This part is the wet deck of a UV light box, surrounding a 260 x 210 mm glass with 3 mm corner radii; the glass top is flush with the deck and needs a 1.5 mm sealing joint all round. Measured from the deck's top and centre, it rests on the front and rear walls of a case 349 x 274 mm outside, and a cabinet shell 353 x 280 mm inside drops over it. Two M4 screws on each side pass through shell, deck and case at 110 mm before and behind the centre, 13 mm down, and a rear socket begins 25 mm down. A foam ring from 329 x 256 mm outward presses on the deck with 142 N. Buffer and 70% ethanol are wiped off by hand; 500 are needed yearly.

Buffer and daily wiping call for bare stainless 304, since a coating would wear. One 1 mm sheet is laser cut and bent down on four sides, then brushed.

The outside is 351.8 x 278 mm. That leaves 0.6 mm a side across and 1 mm in depth inside the shell, and 0.4 and 1 mm over the case. The opening is 263 x 213 mm with 4.5 mm corners, which keeps the 1.5 mm joint even round the glass.

The skirts are 23 mm deep: they take the screw holes at 13 mm and end 2 mm above the socket. The holes are 4.5 mm for M4.

The corners stay open, so no corner welding is needed. Each gap is only about 2 mm square and lies under the foam ring, outside the area where a spill collects.

The model, in FreeCAD:

```python
"""Filter frame."""

import FreeCAD as App
import Part
from FreeCAD import Vector

T = 1.5
THIN = 1
M4_CLEAR = 4.5
W = 356
D = 283
SHELL_Z = 65
RAIL_H = 28
SILL_Z = SHELL_Z + RAIL_H
SILL_SIZE = (W - 2 * T, D - 2 * T)
SEAL_T = 6
DECK_SQUEEZE = 2
BASE_TOP, SKIRT = SILL_Z - SEAL_T + DECK_SQUEEZE, 23
SHELL_PLAY = (0.6, 1)
DECK = [s - 2 * play for s, play in zip(SILL_SIZE, SHELL_PLAY)]
GLASS_SIZE = (260, 210)
GLASS_R = 3
GLASS_JOINT = 1.5
REBATE = [s + 2 * GLASS_JOINT for s in GLASS_SIZE]
SIDES = (-1, 1)
CASE_SCREWS = [Vector(s * W / 2, y, 76) for s in SIDES for y in (-110, 110)]


def channel(span, height, width, t):
    """A strip of sheet along x that is bent up at both ends."""
    strip = Part.makeBox(span, width, height, Vector(-span / 2, -width / 2, 0))
    strip = strip.cut(Part.makeBox(span - 2 * t, width, height, Vector(-span / 2 + t, -width / 2, t)))
    for z, radius in ((0, 2 * t), (t, t)):
        bends = [e for e in strip.Edges
                 if abs(e.CenterOfMass.z - z) < 1e-4 and abs(e.CenterOfMass.y) < 1e-4
                 and abs(e.Length - width) < 1e-4]
        strip = strip.makeFillet(radius, bends)
    return strip


def pan(length, width, height, t):
    """Four walls folded up from a floor."""
    ends = channel(length, height, width - 4 * t, t)
    sides = channel(width, height, length - 4 * t, t).rotated(Vector(0, 0, 0), Vector(0, 0, 1), 90)
    return ends.fuse(sides).removeSplitter()


def flat(size, t, radius):
    """A rounded rectangle of sheet."""
    x, y = size
    sheet = Part.makeBox(x, y, t, Vector(-x / 2, -y / 2, 0))
    corners = [e for e in sheet.Edges if abs(e.BoundBox.ZLength - t) < 1e-4]
    return sheet.makeFillet(radius, corners)


p = pan(*DECK, SKIRT, THIN)  # its open corners lie under the deck seal
p = p.cut(flat(REBATE, THIN, GLASS_R + GLASS_JOINT))
for screw in CASE_SCREWS:
    # the frame is modelled upside down, with its top at z = 0
    place = Vector(screw.x, -screw.y, BASE_TOP - screw.z)
    p = p.cut(Part.makeCylinder(M4_CLEAR / 2, 7, place, Vector(-screw.x, 0, 0)))

result = p
Part.show(result)
```
